An installer must read the flow limit from the side of the valve's neck. The scale rides on a threaded brass stop that turns and moves 15 mm inwards, from full flow to shut, and it disappears into the neck as it goes. The neck's edge is the pointer.

Measure from the scale's outer end. The brass sleeve that carries it is knurled, for a 29 mm bore, with crests 29.4 across, and leaves 19 mm of length between a hand ring and a 30 mm shoulder. The neck's mouth has a 34.2 mm bore; its edge stands at 18 at full flow and at 3 when shut. The scale must hold on the sleeve by itself and be readable whichever way it has turned, at least at shut. Plant rooms are warm and damp. We need 1,500 a year.

Marks that are moulded in can't rub off inside the neck, so this is an injection moulding in black POM. Two mould halves carry the marks, and a core makes the bore.

The sleeve is 19 mm long and 33.5 across, which leaves 0.35 mm in the neck's mouth, and at least 0.15 where the knurl stretches it. The bore is 29 mm for the first 6 mm, where it grips the knurl, and then opens to 29.4 so that the core draws.

In PA6 the scale would work loose. The knurl's crests stretch the bore by 0.4 mm, but in a damp room PA6 grows by over 1%, which takes up 0.3 or more, and warmth relaxes the rest. POM grows by about 0.2%, or 0.06 mm, and 30 degrees of warming widen it by some 0.08 more than the brass, so 0.26 of the stretch is left. Warmth relaxes POM in time too, but the grip has only the scale's own 6 g to carry. The mould is cut for POM's shrinkage, about 2%.

Shut is a groove right round at 3 mm, visible at any angle. Above it five ticks stand 3 mm apart, each a fifth of the lift, the last at 18. They form a ladder that grows in length up to the fourth tick and, beside it, a stair that steps 4 mm sideways each time, so one tick can be told from the next. All are 0.6 mm wide and 0.3 deep.

The part in OpenSCAD (millimetres):

```openscad
// Scale, from its outer end. The edge of the neck (GLAND in the names below) is the pointer: the full ring is shut, and each tick a fifth of the lift.

$fn = 96;

STROKE = 15; // of the stop, from full flow to shut
FOOT_Z = -85;
LID_T = 9;
GLAND_H = 45;
SLEEVE_D = 29;
SCALE_D = 33.5;
SCALE_H = 19;
RING_H = 6;
RING_Z = -163;
DIVISIONS = 5;
TICK_W = 0.6;
TICK_DEEP = 0.3;
LADDER_X = 8;
STAIR_X = -21;
STAIR_STEP = 4;
LID_Z = FOOT_Z - LID_T;
zero = LID_Z - GLAND_H - STROKE - RING_Z - RING_H;

// The ring that cuts a full groove, centred on height z.
module groove(z) {
    translate([0, 0, z - TICK_W / 2])
        linear_extrude(TICK_W)
            difference() {
                circle(r = SCALE_D / 2 + 1);
                circle(r = SCALE_D / 2 - TICK_DEEP);
            }
}

module windows(k, z) {
    translate([0, 0, z - TICK_W])
        linear_extrude(2 * TICK_W) {
            translate([LADDER_X, -SCALE_D])
                square([2 + 2 * k, SCALE_D]);
            translate([STAIR_X + STAIR_STEP * k, -SCALE_D])
                square([STAIR_STEP, SCALE_D]);
        }
}

module sleeve() {
    rotate_extrude()
        polygon([
            [SLEEVE_D / 2, 0],
            [SCALE_D / 2, 0],
            [SCALE_D / 2, SCALE_H],
            [(SLEEVE_D + 0.4) / 2, SCALE_H],
            [SLEEVE_D / 2, 6],
        ]);
}

difference() {
    sleeve();
    groove(zero);
    for (k = [1 : DIVISIONS]) {
        z = zero + k * STROKE / DIVISIONS;
        intersection() {
            groove(z);
            windows(k, z);
        }
    }
}
```
